We need 400 spindles a year for a rotary indexing table. Each carries the work in front, a worm wheel in the middle and a brake behind. Distances run from the rear end; the nose ends at 134 mm.
- Taper roller bearings, back to back: 70 mm bore at 11 to 31 mm, 100 mm bore at 79 to 104 mm.
- Worm wheel: 72 mm bore, front face at 60 mm, ten M6 screws on 87 mm, 147 N m peak.
- Bearings and wheel go on from the rear.
- Nose: 100 h7 with a 55 H7 bore for chucks. A faceplate takes four M8 screws on 78 mm. A seal runs on the nose at 114 to 126 mm.
- Rear end: brake pack with twelve M5 screws on 60 mm; drawbar cylinder with M42 × 1.5 thread and 44 mm pilot.
- Bars of 35 mm pass through.
- 7.84 kN rearward thrust, 350 N m tilting, 150 N m locked.
- Coolant reaches the nose.

Since bearings and wheel go on from the rear, the outside grows in steps toward the nose: 70, 72, 99.5 and 100 mm, then a 110 mm collar. The 99.5 mm step lets the front bearing slide freely until it reaches its own 25 mm seat.

The collar pushes the thrust into that bearing. Between its chamfer and the bearing's 1.5 mm corner it bears at 7,840 / (π/4 × (109² − 103²)) = 7.8 MPa.

The wheel's seat is 72.05 mm, a press fit of 0.05 mm, and the wheel is screwed against the step in front of it. At 147 N m each screw's share is 147 / 0.0435 / 10 = 340 N.

The bore is 40 mm, which leaves 2.5 mm round a 35 mm bar. It opens to 55 mm over the last 20 mm for the chucks.

The spindle is turned from tempered 42CrMo4, and its seats are ground. Reliefs 3 mm wide let the grinding wheel run out at the shoulders. The nose is induction-hardened where the seal's lip runs.

The model, in CadQuery:

```python
"""Spindle. Its rear end is z = 0; the constants in _X run from the housing's rear face, 23 mm behind that end."""

from math import cos, radians, sin
import cadquery as cq

G18, G14, G38 = 9.728, 13.157, 16.662  # ISO 228 pipe threads
PITCH = {3: 0.5, 4: 0.7, 5: 0.8, 6: 1, 8: 1.25, 10: 1.5, 20: 1.5, 25: 1.5, 35: 1.5, 42: 1.5, G18: 0.907, G14: 1.337, G38: 1.337}
GRIP = 0.02
EDGE = 0.5
RELIEF = 3  # width of thread and grinding reliefs


class LeadIn(tuple):
    """A step (d, long) of a turned piece that tapers off to d, for a seal to pass."""


def circle(d, count, start=0):
    """Evenly spaced places on a bolt circle."""
    return [polar(d / 2, start + 360 * k / count) for k in range(count)]


def polar(r, angle):
    return r * cos(radians(angle)), r * sin(radians(angle))


def length(steps):
    return sum(long for _, long in steps)


WORM_X = 71
WHEEL_W = 24
WHEEL_BORE = 72
WHEEL_GRIP = 0.05
WHEEL_X = WORM_X - WHEEL_W / 2
WHEEL_SCREWS = 6, circle(87, 10)  # size, spots
FRONT_BEARING_BORE, FRONT_BEARING_W = 100, 25
REAR_BEARING_BORE = 70
FRONT_SEAL_BORE = 100
SPINDLE_X = 23
FRONT_CUP_X = 102
COLLAR_W = 7
NOSE_X = 157
COLLAR_X = FRONT_CUP_X + FRONT_BEARING_W
REGISTER_D, REGISTER_L, NECK_THREAD, NECK_THREAD_L = 44, 5, 42, 18
SPINDLE_OUT = [(REAR_BEARING_BORE + GRIP / 2, WHEEL_X - SPINDLE_X), (WHEEL_BORE + WHEEL_GRIP, WHEEL_W),
               (FRONT_BEARING_BORE - 0.5, FRONT_CUP_X - WHEEL_X - WHEEL_W), (FRONT_BEARING_BORE + GRIP, FRONT_BEARING_W), (110, COLLAR_W),
               (FRONT_SEAL_BORE - 0.01, NOSE_X - COLLAR_X - COLLAR_W - 1.5), LeadIn((98.5, 1.5))]
SPINDLE_IN = [(REGISTER_D, REGISTER_L), (NECK_THREAD, NECK_THREAD_L + RELIEF), (40, 88), (55, 20)]
# grooves: z, width, mouth, root
SPINDLE_GROOVES = [(length(SPINDLE_OUT[:k + 1]) - RELIEF, RELIEF, SPINDLE_OUT[k][0], round(SPINDLE_OUT[k][0]) - 1) for k in (0, 1, 3)]
NECK_RELIEF = (REGISTER_L + NECK_THREAD_L, RELIEF + 1, 40, NECK_THREAD + 0.5)
HOLDER_SCREWS = 5, circle(60, 12)
SLOTS = 4
FACE_SCREWS = 8, circle(78, SLOTS, 45)


def core(size):
    """Tap drill."""
    return round(size - PITCH[size], 1)


def tapped(body, face, spots, size, depth):
    """A tapped hole at each of the spots, down from the face."""
    places = cq.Workplane(face).pushPoints(spots)
    thread = places.circle(size / 2).extrude(-depth)
    drill = places.circle(core(size) / 2).extrude(-(depth + 3 * PITCH[size]))
    return body.cut(thread).cut(drill)


def contour(steps, side=1, z=0):
    """The (radius, z) line of a stepped outside (side 1) or bore (side -1), with its edges broken."""
    points = []
    for before, step, after in zip([None, *steps], steps, [*steps[1:], None]):
        r, long = step[0] / 2, step[1]
        first, last = (r and long > 2 * EDGE and (not other or type(other) is tuple and side * (r - other[0] / 2) > EDGE) for other in (before, after))
        if type(step) is LeadIn:
            points += [(r, z if first else z + long)]
        else:
            points += [(r - side * EDGE, z), (r, z + EDGE)] if first else [(r, z)]
            points += [(r, z + long - EDGE), (r - side * EDGE, z + long)] if last else [(r, z + long)]
        z += long
    return points


def turned(outside, inside, grooves=()):
    """A turned piece, revolved from its half section."""
    section = contour(outside) + contour(inside, -1)[::-1]
    body = cq.Workplane("XZ").polyline(section).close().revolve(360, (0, 0, 0), (0, 1, 0))
    for z, width, mouth, root in grooves:
        ring = (
            cq.Workplane("XZ")
            .moveTo((mouth + root) / 4, z + width / 2)
            .rect(abs(mouth - root) / 2, width)
            .revolve(360, (0, 0, 0), (0, 1, 0))
        )
        body = body.cut(ring)
    return body


spindle = turned(SPINDLE_OUT, SPINDLE_IN, [*SPINDLE_GROOVES, NECK_RELIEF])
for z, normal, (size, spots) in (0, -1, HOLDER_SCREWS), (length(SPINDLE_OUT[:2]), -1, WHEEL_SCREWS), (length(SPINDLE_OUT), 1, FACE_SCREWS):
    face = cq.Plane(origin=(0, 0, z), xDir=(1, 0, 0), normal=(0, 0, normal))
    spindle = tapped(spindle, face, spots, size, 2 * size)

result = spindle
```
